Two antennas stand on a small tower at a drone's tail. The tower is built from two pieces, closed round leads that already have their sockets on. This brief is for those pieces: 6,000 a year. Sizes in mm from the tower's centre on the lid.

- SMA sockets (1/4-36 thread, 8 hexagon) at x ±26.5, 63 high, leaning out 22°. They mustn't turn when an antenna is screwed on.
- Each antenna weighs 13 g, is up to 147 long, and sees 4.5 g of acceleration.
- Two M3 screws come up through the lid at x ±13, 4.5 ahead of centre. The leads rise through an 8 hole at the centre.
- Two lid screws at x ±34, 4 behind centre, must be reachable with one piece off.
- A loose 1 mm aerial wire must be held at the tower's side, 12 up, away from the propeller.
- Sun and dry weather.

Two pieces of the same shape need only one mould, so the front half, turned about, is also the back. The seam runs through both sockets: they are laid in from the side with their leads on, and an 8.2 mm hexagon in each half-collar keeps them from turning.

For that to work, each half has one boss with a spigot and one with its recess, 7 mm either side of the middle and 50 mm up. A tapping screw from each side then joins them.

The foot has two blocks with 4 mm holes for threaded inserts. Only the front half uses them; with the antennas, socket nuts and tapping screws off, the back comes away and uncovers the lid screws. Half of an 0.8 mm groove in each seam face pinches the 1 mm aerial.

ASA stands the sun. The wall is 1.5 mm, and 2 mm under the sockets. At 4.5 g an antenna pulls with just 0.013 × 44 = 0.6 N, so a hollow, rounded Y is enough. The outside has 2° of draft from the seam, except on the foot's underside and the collars' ends, which are square to it. The insert holes run across the mould's pull, so the mould needs a slide from below, which shapes the underside too. The collars' ends are at most 6.5 mm deep and need polished steel.

The part in CadQuery (millimetres):

```python
"""Mast. Front and back are the same moulding, turned about. The seam runs through both antenna sockets; the back goes on once the lid's rear screws, which it overhangs, are in."""

import math
import cadquery as cq

SIDES = (-1, 1)
DRAFT = 1
SLOPE = math.tan(math.radians(DRAFT))
INSERT_HOLE, INSERT_DEPTH = 4, 5  # M3 x 4 heat-set insert
MAST_T = 20
MAST_WALL = 1.5
MAST_EDGE = 5.5
MAST_DRAFT = 2
SOCKET_X, SOCKET_H, SPLAY = 26.5, 63, 22  # over the lid
COLLAR_D, COLLAR_H, SHOULDER = 13, 2, 13
SOCKET_WALL = 2
MAST_HALF = [(23, 21, 7), (16.5, 28, 3), (32.5, 34.5, 8)]  # hip, neck and the head's foot, each with its radius
MAST_DIP, MAST_HEAD_R = 59, 7
AERIAL_GRIP, AERIAL_GRIP_H = 0.8, 12  # a groove in the seam pinches the end of the receiver's aerial, and keeps it from the propeller
MAST_SCREWS, MAST_WAY = [(s * 13, -4.5) for s in SIDES], 8  # into the front half
TIE_BOSS_X, TIE_BOSS_H, TIE_BOSS_D, TIE_PILOT, TIE_CLEAR, TIE_SINK, TIE_SEAT, SPIGOT_H = 7, 50, 5, 1.75, 2.5, 5, 2.5, 0.7  # two screws join the halves
SMA_HOLE = 6.5
SMA_AF = 8


def socket_place(side):
    """On the mast's shoulder, z along the stalk."""
    c, s = math.cos(math.radians(SPLAY)), side * math.sin(math.radians(SPLAY))
    return cq.Plane(origin=(side * SOCKET_X, SOCKET_H, 0), xDir=(c, -s, 0), normal=(s, c, 0))


COLLARS = [socket_place(s) for s in SIDES]  # in a half of the mast


def mast_body(inset):
    """Half of the mast, a rounded Y: x across, y up from the lid, z out from the seam."""
    shoulder = [socket_place(1).toWorldCoords((way * SHOULDER, 0, -COLLAR_H)) for way in (1, -1)]
    half = [(MAST_HALF[0][0], -MAST_T, MAST_HEAD_R), *MAST_HALF, *[(p.x, p.y, MAST_HEAD_R) for p in shoulder]]
    points = [(x, y) for x, y, _ in half] + [(0, MAST_DIP)] + [(-x, y) for x, y, _ in reversed(half)]
    outline = cq.Face.makeFromWires(cq.Wire.makePolygon([cq.Vector(x, y, 0) for x, y in points], close=True))
    for x, y, radius in [*half, (0, MAST_DIP, MAST_HEAD_R)]:
        corners = [v for v in outline.Vertices() if math.dist((abs(v.X), v.Y), (x, y)) < 0.01]
        outline = outline.fillet2D(radius, corners)
    wire = outline.outerWire()
    if inset:
        wire = wire.offset2D(-inset)[0]
    above = (
        cq.Workplane(cq.Plane(origin=(0, inset, 0), xDir=(1, 0, 0), normal=(0, 1, -SLOPE * bool(inset))))
        .rect(100, 100)
        .extrude(100)
    )
    return (
        cq.Workplane("XY")
        .add(wire)
        .toPending()
        .extrude(MAST_T / 2 - inset, taper=MAST_DRAFT)
        .faces(">Z")
        .edges()
        .fillet(MAST_EDGE - inset)
        .intersect(above)
    )


def cone(x, z, bottom, top, height):
    """Upright, at the height of the tie screws."""
    return cq.Solid.makeCone(bottom, top, height, cq.Vector(x, TIE_BOSS_H, z))


outside, room, inner = mast_body(0), mast_body(MAST_WALL), MAST_T / 2 - MAST_WALL
feet = [(x, -y) for x, y in MAST_SCREWS]

mast = outside
front = cq.Workplane("XY").box(200, 200, 50, centered=(True, True, False))
for place in COLLARS:
    collar = cq.Workplane(place).circle(COLLAR_D / 2).extrude(-(COLLAR_H + MAST_WALL + 1))
    mast = mast.union(collar.intersect(front))
mast = mast.cut(room)

# they take inserts from below
posts = (
    cq.Workplane("XY", origin=(0, 0, inner + 0.3))
    .pushPoints([(x, 0.7 + (INSERT_DEPTH + 1.5) / 2) for x, _ in feet])
    .rect(2 * INSERT_HOLE - 0.4, INSERT_DEPTH + 1.5)
    .extrude(feet[0][1] - INSERT_HOLE - inner, taper=DRAFT)
)
mast = mast.union(posts)
mast = mast.cut(cq.Workplane("XZ").pushPoints(feet).circle(INSERT_HOLE / 2).extrude(-(INSERT_DEPTH + 0.5)))
mast = mast.cut(cq.Workplane("XZ").circle(MAST_WAY / 2).extrude(-(MAST_WALL + 1)))
mast = mast.cut(
    cq.Workplane("YZ", origin=(0, AERIAL_GRIP_H, 0))
    .circle(AERIAL_GRIP / 2)
    .extrude(MAST_HALF[0][0] + MAST_WALL, both=True)
)

for place in COLLARS:
    mast = mast.cut(cq.Workplane(place).circle(SMA_HOLE / 2).extrude(-SOCKET_WALL))
    # keeps the jack from turning
    mast = mast.cut(
        cq.Workplane(place)
        .workplane(offset=-SOCKET_WALL)
        .polygon(6, (SMA_AF + 0.2) / math.cos(math.pi / 6))
        .extrude(-MAST_WALL - 1)
    )

# this boss is a spigot in the other half's
mast = mast.union(cone(-TIE_BOSS_X, -SPIGOT_H, TIE_BOSS_D / 2, TIE_BOSS_D / 2 + inner * SLOPE, inner + SPIGOT_H))
mast = mast.cut(cone(-TIE_BOSS_X, -SPIGOT_H, TIE_PILOT / 2, TIE_PILOT / 2 - 0.08, inner + SPIGOT_H))

mast = mast.union(cone(TIE_BOSS_X, 0, TIE_SINK / 2 + MAST_WALL, TIE_SINK / 2 + MAST_WALL + inner * SLOPE, inner))
tie = cq.Workplane("XY", origin=(TIE_BOSS_X, TIE_BOSS_H, 0))
mast = mast.cut(tie.circle(TIE_BOSS_D / 2 + 0.1).extrude(SPIGOT_H))
mast = mast.cut(
    cq.Workplane("XY", origin=(TIE_BOSS_X, TIE_BOSS_H, 0)).circle(TIE_CLEAR / 2).extrude(TIE_SEAT)
)
mast = mast.cut(cone(TIE_BOSS_X, TIE_SEAT, TIE_SINK / 2, TIE_SINK / 2 + inner * SLOPE, MAST_T / 2 - TIE_SEAT))

result = mast
```
